- Bottom of a water-jacketed vacuum box that holds a flap valve, above a crystal furnace.
- Datum: the throat's axis and the underside of this part.
- A 304L flange, 278 across, lies against the underside. Its neck, 208 across, comes up through the part and ends at 28 mm as the flap's seat.
- The box's wall stands on top: straight sides, outer faces 126 from the middle, 6 thick, and a half-round back centred 60 behind the axis.
- The jacket runs parallel, outer faces at 140, 4 thick. Water at 3 bar fills the 10 mm between them.
- In front, 150 from the axis, a flat door frame covers the edge.
- Load: vacuum above, air below, 0.1 MPa.
- The melt heats the throat from below; outer surfaces should stay at 60 °C or less.
- One per furnace, 20 a year.

This plate joins four parts of the box: neck, wall, jacket and door frame. All of them are 304L and are welded to it, so it is 304L too. A laser-cut blank is enough, since no seal touches it.

The outline follows the jacket: 280 mm wide, with a half-round back of 140 mm radius and a straight front edge for the door frame. One plate thus closes both the vacuum space and the water space. The hole takes the neck, which locates the plate for welding. The neck is 208 mm and the hole 209 mm. A laser holds only a few tenths of a millimetre in plate this thick, so the neck might not go into a hole of its own size. The welds close the gap of 0.5 mm all round.

The plate is 20 mm thick. The neck still stands 8 mm above it, which leaves room for the inner weld below the seat.

Pressure does not call for that thickness. Across the 75.5 mm between hole and wall at the back, 0.1 x 75.5² / (2 x 20²) gives under 1 MPa. But water touches the plate only in a 10 mm strip near its edge, and a thick plate conducts the throat's heat out to it better.

CAD program (CadQuery, mm):

```python
"""Valve floor."""

import cadquery as cq

VALVE_PLATE = 20
VALVE_R = 140
VALVE_CENTRE = -60
VALVE_FRONT = 150
SEAT_D = 208  # the neck's outside
NECK_GAP = 0.5  # all round the neck, for a laser-cut hole

result = (
    cq.Workplane("XY")
    .moveTo(VALVE_CENTRE, -VALVE_R)
    .lineTo(VALVE_FRONT, -VALVE_R)
    .lineTo(VALVE_FRONT, VALVE_R)
    .lineTo(VALVE_CENTRE, VALVE_R)
    .threePointArc((VALVE_CENTRE - VALVE_R, 0), (VALVE_CENTRE, -VALVE_R))
    .close()
    .moveTo(0, 0)
    .circle(SEAT_D / 2 + NECK_GAP)
    .extrude(VALVE_PLATE)
)
```
